- For setting up, a hand dial moves a grinder's table through a pinion, this gear and a rack under the table.
- Datum: the axis of a fixed, hardened pin of 9.96 mm diameter, on which the gear turns.
- The rack's pitch line runs 27 mm above the datum. It has module 1, 20 degree teeth and is 16 mm wide.
- The pinion has 19 teeth. Its axis lies 15.6 mm to the right and 33 mm below.
- The gear runs in a pocket 16.6 mm wide in the iron bed, open at the top. The pocket reaches 40 mm to the left and 51 mm down.
- Allow for 3 N·m at the pinion, an estimate still to be tested.
- The gear stays in mesh when the table runs under power, at up to 6 m/min. Oil from the ways reaches it.
- 20 pieces a year.

The pin's distance from the rack settles the gear: a pitch radius of 27 mm at module 1 means 54 teeth. The pinion agrees, since its axis is √(15.6² + 33²) = 36.5 mm away, which is 27 + 9.5. As an idler, the gear doesn't change the travel per turn of the dial.

I make it a plain disc 16 mm wide, as wide as the rack. The pocket's walls guide it with 0.3 mm on each side, so it needs no hub, collar or clip. It drops in from above before the pin is pushed through.

The 10 mm bore runs directly on the pin with 0.04 mm of play. At 6,000/(π × 54) = 35 rpm that needs no bearing. The bore is reamed in the same chucking as the turning, so the blank runs true for hobbing. The teeth are thinned by 0.12 mm for backlash.

The tooth force is 3/0.0095 = 316 N. That gives roughly 316/(16 × 1 × 0.41) = 48 MPa at the root, so C45 can stay unhardened.

CAD program (CadQuery, mm):

```python
"""Idler gear."""

import math
import cadquery as cq

BACKLASH = 0.12


def polar(radius, angle):
    return (radius * math.cos(math.radians(angle)), radius * math.sin(math.radians(angle)))


BED_H = 935
MODULE, PINION_TEETH, IDLER_TEETH = 1, 19, 54  # 60 of travel a turn
PINION_R, IDLER_R = MODULE * PINION_TEETH / 2, MODULE * IDLER_TEETH / 2
RACK_Y = (-138, -122)
RACK_LINE = -11
DIAL_Z = 864
MESH_ANGLE = 180 - math.degrees(math.asin((BED_H + RACK_LINE - IDLER_R - DIAL_Z) / (PINION_R + IDLER_R)))
IDLER_PHASE, IDLER_PIN = MESH_ANGLE + 180 + 180 / IDLER_TEETH, (10, 130)


def gear(module, teeth, phase, backlash=BACKLASH):
    """Involute teeth of 20 degrees; the middle of one stands at the angle phase."""
    pitch, pressure = module * teeth / 2, math.radians(20)
    base, root, tip = pitch * math.cos(pressure), pitch - 1.25 * module, pitch + module

    def half(r):
        angle = math.acos(base / r)
        return math.degrees((math.pi * module / 2 - backlash) / (2 * pitch) + math.tan(pressure) - pressure - math.tan(angle) + angle)

    profile = cq.Workplane("XY").moveTo(*polar(root, phase - half(root)))
    for middle in [phase + k * 360 / teeth for k in range(teeth)]:
        profile = (
            profile
            .threePointArc(polar(pitch, middle - half(pitch)), polar(tip, middle - half(tip)))
            .threePointArc(polar(tip, middle), polar(tip, middle + half(tip)))
            .threePointArc(polar(pitch, middle + half(pitch)), polar(root, middle + half(root)))
            .threePointArc(polar(root, middle + 180 / teeth), polar(root, middle + 360 / teeth - half(root)))
        )
    return profile.close()


idler = (
    gear(MODULE, IDLER_TEETH, IDLER_PHASE)
    .extrude(RACK_Y[1] - RACK_Y[0])
    .faces(">Z")
    .workplane()
    .hole(IDLER_PIN[0])
)

result = idler
```
